A scrubbing robot's clean-water tank must hold at least 9 L between its two level sensors, let a hand in for cleaning, and drop in from above; 3,000 are needed a year. With x left and y rearward from the robot's middle and z up from the shelf, it passes an opening from x 8 to 178 and y -125 to 187, with 72 mm corners outboard and 16 mm inboard, and stands on pads at z 4 over two 32 mm spigots at (68, 150) and (136, 128), whose seals need 38 mm holes. A drained filling well has its floor from z 310 to 313, with a 127 mm hole at (83, -50) for a neck that takes a cap for 116 mm, a 4 mm foam seal lies under that floor, and the sensors need 16 mm holes in the front wall at x 80, z 280 and the rear wall at x 88, z 40.

A closed hollow body with a neck comes out of a rotational mould in one piece, without a seam to leak. I use HDPE with 5 mm walls and cut the openings afterwards.

The body keeps 2 mm clear of the opening all round. Inside, its section is about 43,700 mm², so the 240 mm between the sensors holds 10.5 L. Its top lies 4 mm under the well, where the foam presses it down.

The neck is 116 mm across and rises 29 mm above the well's floor, with a 98.4 mm mouth for a hand. A 10 mm hole in its side, 8 mm over that floor, lets the tank breathe and sends any overflow into the drained well.

Water bulges flat walls, so each long side has two upright flutes, 9 mm deep. Edges at top and bottom are rounded to 12 mm, which helps the wall form evenly. Sharp edges on the flutes would fill unevenly, so their upright edges are rounded to 14 mm. At 5 mm they would be too tight for the 12 mm rounding, which now runs on round the flutes' ends.

The model, in FreeCAD:

```python
"""Clean tank. z = 0 is the ground under the robot; the shelf's top, the brief's z = 0, is at 399.9."""

import math
import FreeCAD as App
import Part
from FreeCAD import Vector

WALL = 3
THIN = 1.9
THICK = 4.76
PAN_Z = 110
PAN_TOP = PAN_Z + THICK
POST_L = 513
SHELF_Z = 398
SHELF_TOP = SHELF_Z + THIN
RING_Z = PAN_TOP + POST_L
RING_TOP = RING_Z + THIN
FRONT_PILLAR_L = 80
TRAY_Z = RING_TOP + FRONT_PILLAR_L + WALL
NECK_X, NECK_Y, NECK_D = 83, -50, 116
PORT_X = 68
TANK_X, TANK_Y, NECK_TOP, TANK_WALL, MOUTH_D = (10, 176), (-123, 185), 742, 5, 98.4  # the mouth takes a hand: hole saw 3 7/8 inch
TANK_FLUTES = (20, 9, 14, (-12, 80))  # radius, depth, radius of the upright edges, y: they stiffen the long walls against the water's pressure
PAD_T = 4
TANK_TOP = TRAY_Z - WALL - PAD_T
TANK_Z = SHELF_TOP + PAD_T
GROMMET_D = 38
DOCK_VALVE_Y = 150
OUTLET_AT = (136, 128)
LOW_LEVEL, FULL_LEVEL = (88, 440), (80, 680)  # x, z of the probes: tank empty, tank full
X, Y, Z = Vector(1, 0, 0), Vector(0, 1, 0), Vector(0, 0, 1)


def rod(at, way, d, length):
    """A cylinder from a point."""
    return Part.makeCylinder(d / 2, length, Vector(*at), way)


def arc(u, v, radius, start, end):
    """Start, middle and end of an arc about (u, v), from angle to angle in degrees."""
    angles = [math.radians(a) for a in (start, (start + end) / 2, end)]
    return [Vector(u + radius * math.cos(a), v + radius * math.sin(a), 0) for a in angles]


def outline(runs):
    """A face round single points and arcs, joined by straight lines."""
    edges = []
    for run, following in zip(runs, runs[1:] + runs[:1]):
        if len(run) == 3:
            edges.append(Part.Arc(*run).toShape())
        if run[-1].distanceToPoint(following[0]) > 1e-6:
            edges.append(Part.makeLine(run[-1], following[0]))
    return Part.Face(Part.Wire(edges))


def flute(x, y, turn, inset):
    """A flute about (x, y) between its rounded upright edges; turn is 0 in the +x wall, 180 in the -x wall."""
    radius, deep, edge, _ = TANK_FLUTES
    reach = radius + edge
    a = math.degrees(math.acos((reach - deep) / reach))
    first, _, last = arc(x, y, reach, turn + 180 + a, turn + 180 - a)
    return [
        arc(first.x, first.y, edge - inset, turn, turn + a),
        arc(x, y, radius + inset, turn + 180 + a, turn + 180 - a),
        arc(last.x, last.y, edge - inset, turn - a, turn),
    ]


def tank_outline(inset):
    (x0, x1), (y0, y1) = TANK_X, TANK_Y
    radius, deep, _, places = TANK_FLUTES
    runs = [arc(x0 + 14, y0 + 14, 14 - inset, 180, 270), arc(x1 - 70, y0 + 70, 70 - inset, 270, 360)]
    for y in places:
        runs += flute(x1 - deep + radius, y, 0, inset)
    runs += [arc(x1 - 70, y1 - 70, 70 - inset, 0, 90), arc(x0 + 14, y1 - 14, 14 - inset, 90, 180)]
    for y in reversed(places):
        runs += flute(x0 + deep - radius, y, 180, inset)
    return outline(runs)


def tank_body(inset=0):
    """The tank's outside, or what lies that far inside it."""
    face = tank_outline(inset)
    face.translate(Vector(0, 0, TANK_Z + inset))
    body = face.extrude(Vector(0, 0, TANK_TOP - TANK_Z - 2 * inset))
    level = [e for e in body.Edges if e.BoundBox.ZLength < 1]
    body = body.makeFillet(12 - inset, level)  # it runs on round the flutes' ends

    r, root, top = NECK_D / 2 - inset, TANK_TOP - inset, NECK_TOP - inset
    flare, brim = 1.5 + inset, 7 - inset
    neck = outline([
        [Vector(0, root - 1, 0)],
        [Vector(r + 2 + inset, root - 1, 0)],
        [Vector(r + 2 + inset, root, 0)],
        arc(r + flare, root + flare, flare, 270, 180),
        arc(r - brim, top - brim, brim, 0, 90),
        [Vector(0, top, 0)],
    ])
    neck.rotate(Vector(0, 0, 0), X, 90)
    neck = neck.revolve(Vector(0, 0, 0), Z, 360)
    neck.translate(Vector(NECK_X, NECK_Y, 0))
    return body.fuse(neck).removeSplitter()


def floor_ports():
    """Mouth, way in and size of each hole."""
    return [((x, y, TANK_Z), Z, GROMMET_D) for x, y in [(PORT_X, DOCK_VALVE_Y), OUTLET_AT]]


def probe_ports():
    walls = [(FULL_LEVEL, TANK_Y[0], Y), (LOW_LEVEL, TANK_Y[1], -Y)]
    return [((x, y, z), way, 16) for (x, z), y, way in walls]


def tank_ports():
    """The clean tank breathes and overflows through its neck, into the drained well."""
    overflow = ((NECK_X - NECK_D / 2, NECK_Y, TRAY_Z + 8), X, 10)
    return floor_ports() + probe_ports() + [overflow]


shell = tank_body().cut(tank_body(TANK_WALL))
shell = shell.cut(rod((NECK_X, NECK_Y, NECK_TOP), -Z, MOUTH_D, TANK_WALL + 1))
for p, way, d in tank_ports():
    shell = shell.cut(rod(p, way, d, TANK_WALL + 1))

result = shell.removeSplitter()
Part.show(result)
```
